A cabinet door of about 3 kg turns on a fixed pin below and on this sliding bolt above. Drawing the bolt down frees the door. Heights are from the door's top face, on the pivot axis.

- Frame: a 1.2 mm ledge with a 5.4 mm hole, its near face at +3.
- Door: a collar with a 5.4 mm bore stands from 0 to +1.9; a guide with the same bore lies from -43.5 to -44.7.
- A 3 mm spring pin crosses the bolt at -20. It is the handle, and its slot allows 5.5 mm of travel.
- A coil spring, 6 mm inside, pushes up on that pin with 4 to 8 N.
- Side force at the ledge: 30 N × 0.29 m / 0.56 m ≈ 16 N.

The bolt must stay guided at both ends of its travel, and turn and slide without grease for years indoors. Build rate: 3,000 a year.

The bores call for a 5 mm bolt, which leaves 0.4 mm of play. Strength doesn't decide: 16 N on a 3 mm lever gives about 4 MPa.

Length follows from the two end positions. At rest the top is at +7, which puts it 2.8 mm beyond the ledge. Drawn down 5.5 mm it is at +1.5, clear of the ledge and just inside the collar, so the door can tilt out. The lower end is at -49, still 4.3 mm past the guide at rest. That makes 56 mm in all.

It is cut from 5 mm bright bar in free-cutting steel, 11SMnPb30, so the diameter needs no turning. Each end is faced and chamfered 0.5 mm, which helps the bolt find the ledge's hole. A 3 mm cross hole takes the handle as a press fit. Zinc plating resists rust and adds far less to the diameter than paint, which would rub off in the bores.

The model, in CadQuery:

```python
"""Spring bolt. The door's upper face is at z = 0."""

import cadquery as cq

PIN_D = 5
CHAMFER = 0.5
BOLT_L = 56
BOLT_OUT = 7
HANDLE_D = 3
HANDLE_DROP = 20

handle_hole = (
    cq.Workplane("YZ")
    .center(0, -HANDLE_DROP)
    .circle(HANDLE_D / 2)
    .extrude(PIN_D, both=True)
)

bolt = (
    cq.Workplane("XY", origin=(0, 0, BOLT_OUT))
    .circle(PIN_D / 2)
    .extrude(-BOLT_L)
    .edges("%CIRCLE")
    .chamfer(CHAMFER)
    .cut(handle_hole)
)

result = bolt
```
